Mount a hydraulic motor on a saw body, over its belt pulley. The datum is the motor's axis, with rearward positive. The plate rests on two posts at 64 mm, 60 mm either side, tapped M10, and on two tabs at -92 mm, 50 mm either side, tapped M8. Their tops are level.

The motor has an 80 mm pilot and a 12 mm flange with four holes for M8 x 25 screws, at 50 mm fore and aft and 36 mm either side. Washers are 1.6 mm. Its pulley, 146 mm across, carries the belt 29.8 mm below the motor's mounting face. The belt must run 21.8 mm below the posts' tops. The plate also has to cover the pulley. The body ends 81 mm behind the axis and 115 mm ahead.

Belt pull is 840 N, torque 32 Nm. Wet chips. 200 a year.

The belt line fixes the thickness: 29.8 less 21.8 leaves 8 mm between the posts' tops and the motor's face. That is also one diameter of thread for the M8 screws, so I tap the plate and need no nuts beside the pulley. The screws reach 11.4 mm past the flange and fill the thread.

The belt's 840 N, 30 mm below the face, tips the motor with 25 Nm. Spread over supports 156 mm apart, that is only 160 N, so mild steel will do.

The plate is 148 mm wide, 1 mm beyond the pulley on each side. It runs from 106 mm ahead of the axis to 79 behind, inside the body's edges, which keeps the support holes' centres 14 mm or more from its edges. The pilot hole is 80.3 mm, to centre the motor. It is a flat laser-cut piece, tapped and zinc-plated.

The part in CadQuery (millimetres):

```python
"""Motor plate. The origin lies 54 ahead of the motor's axis, on the plate's underside; x runs rearward, and z up to the motor's face."""

import cadquery as cq

TAB = 40
BODY_X = (-61, 135)
BODY_T = 3
SAW_MOTOR = (54, 0)
MOTOR_PLATE_T = 8
MOTOR_PLATE_X = (-52, 133)
MOTOR_PLATE_Y = 74
MOTOR_PILOT = 80
MOTOR_BOLTS = [(x, y) for x in (-50, 50) for y in (-36, 36)]  # group 2 gear motor, rectangular flange with an 80 pilot
MOTOR_POSTS, MOTOR_TABS = [(118, -60), (118, 60)], [(BODY_X[0] + BODY_T + TAB / 2, y) for y in (-50, 50)]  # the posts stand outside the belt
CLEAR = {4: 4.5, 6: 6.6, 8: 9, 10: 11, 12: 13.5, 16: 17.5, 20: 22}

result = (
    cq.Workplane("XY", origin=(MOTOR_PLATE_X[0], 0, 0))
    .box(MOTOR_PLATE_X[1] - MOTOR_PLATE_X[0], 2 * MOTOR_PLATE_Y, MOTOR_PLATE_T, centered=(False, True, False))
    .edges("|Z")
    .fillet(6)
    .faces(">Z")
    .workplane(origin=(0, 0, 0))
    .pushPoints(MOTOR_POSTS)
    .hole(CLEAR[10])
    .pushPoints(MOTOR_TABS)
    .hole(CLEAR[8])
    .center(*SAW_MOTOR)
    .hole(MOTOR_PILOT + 0.3)
    .pushPoints(MOTOR_BOLTS)
    .hole(8)
)
```
